A camera gimbal uses three identical direct-drive motors. This is the turning outer shell, which carries the magnets and whatever the axis moves. 120 a year.

Heights are from its mounting face; angles from a zero mark.
- Driven part: bolts to the face with four M2.5 screws on a 26 mm circle, at 45°, 135° and so on.
- Spindle: 8 mm, pressed through the centre. A spacer stands round it from 4 up.
- Magnet ring: 39.9 mm outside, from 7 to 16.
- Fixed inside: windings from 5.5 to 17; a bearing housing from 5.5 up.
- Fixed base plate: from 20.6 up. Its stop pins, 2 mm thick at 18.7 mm radius, reach down to 16.6. The drum must strike them at 110°.
- One drum sits in a 46 mm bore in the part that it drives, and turns with it.
- Loads: 0.18 N m, 24 N pull.

The magnets must run close round the windings, so their seat and the spindle bore have to be concentric. A cup turned in 6061-T6 gets both in one chucking.

It is 44 mm across, which leaves 1 mm all round in the tightest bore, and 20 mm long, 0.6 mm short of the base plate. The floor is 4 mm thick: its inside is the face for the spacer, and it gives the M2.5 screws 4 mm of thread while staying 1.5 mm clear of the bearing housing.

The magnet seat is 40 mm in bore with a 2 mm wall. Below 7 mm the bore narrows to 38, and this shoulder sets the ring's height.

The stop is a bought 2 × 4 mm pin in a radial hole at 110°, 17.5 mm up. It stands 2 mm into the bore, in the gap between the magnets and the base, right in the path of the fixed pins.

CAD program (CadQuery, mm):

```python
"""Drive drum."""

import cadquery as cq

EDGE = 0.5
DRIVE_D = 44
DRUM_L = 20
DRUM_FLOOR = 4
DRUM_BORE = 40
DRUM_PCD = 26
DRIVE_STATOR_Z = 8
SPINDLE_D = 8
STOP_D = 2
DRUM_PIN_L = 4
DRUM_PIN_Z = 17.5
DRUM_PIN_ANGLE = 110

DRIVE_MAGNET_Z = DRIVE_STATOR_Z - 1

drum = (
    cq.Workplane("XY")
    .circle(DRIVE_D / 2)
    .extrude(DRUM_L)
    .faces("<Z").edges().chamfer(EDGE)
    .faces(">Z").edges().chamfer(0.3)
    .faces(">Z").workplane().hole(DRUM_BORE, DRUM_L - DRIVE_MAGNET_Z)
    .faces(">Z").edges(cq.selectors.RadiusNthSelector(0)).chamfer(EDGE)
    .faces(">Z").workplane().hole(DRUM_BORE - 2, DRUM_L - DRUM_FLOOR)
    .faces(">Z").workplane().hole(SPINDLE_D)
    .faces("<Z").edges(cq.selectors.RadiusNthSelector(0)).chamfer(0.3)
    .faces(">Z").workplane().polarArray(DRUM_PCD / 2, 45, 360, 4).hole(2.5)
)

drum_pin = (
    cq.Workplane("YZ", origin=(DRIVE_D / 2, 0, DRUM_PIN_Z))
    .circle(STOP_D / 2)
    .extrude(-DRUM_PIN_L)
    .rotate((0, 0, 0), (0, 0, 1), DRUM_PIN_ANGLE)
)

result = drum.cut(drum_pin)
```
